- Drives the rotor wheel of a toy quadcopter from a small motor, at 6:1.
- Datum: top of the motor's can, on its axis; heights upward in mm.
- Motor shaft: 1.0 across, ending at 5, with a knurl 1.08 across from 2 to 4.2. A nose 3 across stands 0.5 high round it.
- Wheel: 42 nylon teeth, module 0.4, 20° pressure angle, axis 9.8 away. Its profile may be shifted to suit. Its face lies from 1.6 to 3.8, and it floats up by 0.4 in flight.
- Guard wall: 6.7 across inside.
- Duty: 35,000 rpm, 1.9 mN m at most, a trace of grease.
- Needed: 400,000 a year.

A ratio of 6 on 42 teeth gives 7 teeth. So few would be undercut: the limit is a profile shift of (17 − 7) / 17 = 0.59, so I shift by 0.6 and the wheel shifts back by as much. At full height the shifted teeth would run to a point. A tip diameter of 3.9 mm leaves a land of 0.1 mm.

The face is 3.2 mm wide, from 1.3 to 4.5 mm above the can. It covers the wheel both at rest and when lift raises it, and clears the motor's nose.

The bore is 0.99 mm and presses over the knurl, with a 0.3 mm chamfer to start it. Acetal runs well against nylon. The tooth force is 1.9 / 1.4 = 1.4 N, so strength is no problem. At this volume the teeth are injection moulded, not cut.

The model, in CadQuery:

```python
"""Pinion. Z = 0 is its lower face, 1.3 mm above the top of the motor's can."""

import math
import cadquery as cq

LEAD_IN = 0.3  # chamfer at the mouth of a seat
MODULE, PRESSURE_ANGLE = 0.4, 20
PINION_TEETH = 7
SHIFT, DEDENDUM = 0.6, 1.4  # the pinion is shifted out and the wheel in
PINION_BACKLASH = 0.03
PINION_D = 3.9
PINION_FACE = 3.2
PINION_BORE = 0.99


def toothed(teeth, shift, tip_d, backlash):
    """An involute spur outline with a tooth on +X."""
    pitch_r, pressure = MODULE * teeth / 2, math.radians(PRESSURE_ANGLE)
    base_r, root_r = pitch_r * math.cos(pressure), pitch_r - MODULE * (DEDENDUM - shift)
    thickness = MODULE * (math.pi / 2 + 2 * shift * math.tan(pressure)) - backlash
    start_r = max(base_r, root_r)

    def flank(r, side, tooth):
        roll = math.acos(min(base_r / r, 1))
        half = thickness / (2 * pitch_r) + math.tan(pressure) - pressure - math.tan(roll) + roll
        angle = 2 * math.pi * tooth / teeth + side * half
        return r * math.cos(angle), r * math.sin(angle)

    radii = [start_r + (tip_d / 2 - start_r) * share for share in (0, 0.15, 0.4, 0.7, 1)]
    outline = cq.Workplane("XY").moveTo(*flank(start_r, -1, 0))
    for tooth in range(teeth):
        rise, fall = ([flank(r, side, tooth) for r in radii] for side in (-1, 1))
        middle = 2 * math.pi * tooth / teeth
        tip = (tip_d / 2 * math.cos(middle), tip_d / 2 * math.sin(middle))
        outline = (
            outline.spline(rise[1:], includeCurrent=True)
            .threePointArc(tip, fall[-1])
            .spline(fall[-2::-1], includeCurrent=True)
            .lineTo(*flank(root_r, 1, tooth))
            .lineTo(*flank(root_r, -1, tooth + 1))
            .lineTo(*flank(start_r, -1, tooth + 1))
        )
    return outline.close()


result = (
    toothed(PINION_TEETH, SHIFT, PINION_D, PINION_BACKLASH)
    .extrude(PINION_FACE)
    .faces(">Z")
    .workplane(origin=(0, 0, PINION_FACE))
    .hole(PINION_BORE)
    .faces("<Z")
    .edges(cq.selectors.RadiusNthSelector(0))
    .chamfer(LEAD_IN)
)
```
